A small air cylinder pushes tape along an arm. It needs a bracket at the arm's right edge; we make 100 machines a year.

Datum: x = 0 is the arm's edge, z = 0 its front face, and y = 0 the plane on which the cylinder's shoulder stands, with its rod pointing to -y. The arm is 12 mm thick, from z = -12 to 0. Its edge has M3 threads at y = -5, z = -3 and -9, 7 mm deep.

The cylinder's axis is at x = 7.5, z = 9.5. Its body is 12 mm across. Its threaded nose is M8 x 1 and 15 mm long, and takes a nut 4 mm thick and 13 mm across flats.

Force is up to 47 N along y, in both directions, several times a minute. The axis must stay parallel to the arm's edge.

The cylinder stands in front of the arm while its threads are in the edge, so the bracket must step forward as well as out. I mill it from 6061-T6 bar in one piece and anodise it.

An 8 mm leg lies on the arm's edge from z = -12 to 17. From z = 1 forward it widens to 14 mm and takes an 8.2 mm hole for the nose. Below that step the M3 heads sit clear on the leg.

The block is 10 mm along y. Together with the 4 mm nut that uses 14 of the nose's 15 mm, and it gives the shoulder a broad, square seat.

The force acts 15.5 mm from the screws' middle, so the couple on two screws 6 mm apart is 47 x 15.5 / 6 = 121 N each. Half of the force itself adds 23.5 N, so the nearer screw carries 145 N. That is modest for tightened M3 screws: at 1 N m each clamps with about 1.7 kN, and with a friction coefficient of 0.15 that holds 250 N. The thinnest wall beside the hole is 2.4 mm. The hole is reamed in the jig, to keep it in line with the leg. The 3.4 mm screw holes still let the bracket turn on the arm's edge, by up to 0.4 mm in 6 mm or 3.8 degrees, so set the cylinder parallel to the arm's front face before you tighten the screws.

The part in CadQuery (millimetres):

```python
"""Feed mount. From the arm's right edge; y = 0 is the face that the cylinder stands on."""

import cadquery as cq


def row(count, pitch, middle=0):
    return [middle + (k - (count - 1) / 2) * pitch for k in range(count)]


CLEARANCE = {3: 3.4, 4: 4.5, 5: 5.5, 6: 6.6, 8: 8.2, 10: 10.5}
LEAD_IN = 0.5
ARM_W = 46
ARM_T = 12
FEED_X = 30.5
FEED_Z = 9.5
FEED_NOSE_D = 8
MOUNT_T, MOUNT_W, MOUNT_LEG, MOUNT_TOP, MOUNT_HOLES = 10, 14, 8, 17, row(2, 6, -ARM_T / 2)


mount = (
    cq.Workplane("XZ")
    .polyline(
        [
            (0, -ARM_T),
            (MOUNT_LEG, -ARM_T),
            (MOUNT_LEG, 1),
            (MOUNT_W, 1),
            (MOUNT_W, MOUNT_TOP),
            (0, MOUNT_TOP),
        ]
    )
    .close()
    .extrude(MOUNT_T)
    .faces(">Y")
    .workplane(origin=(FEED_X - ARM_W / 2, 0, FEED_Z))
    .cskHole(CLEARANCE[FEED_NOSE_D], CLEARANCE[FEED_NOSE_D] + 2 * LEAD_IN, 90)
    .copyWorkplane(cq.Workplane("YZ"))
    .pushPoints([(-MOUNT_T / 2, z) for z in MOUNT_HOLES])
    .circle(CLEARANCE[3] / 2)
    .cutBlind(MOUNT_LEG)
)

result = mount
```
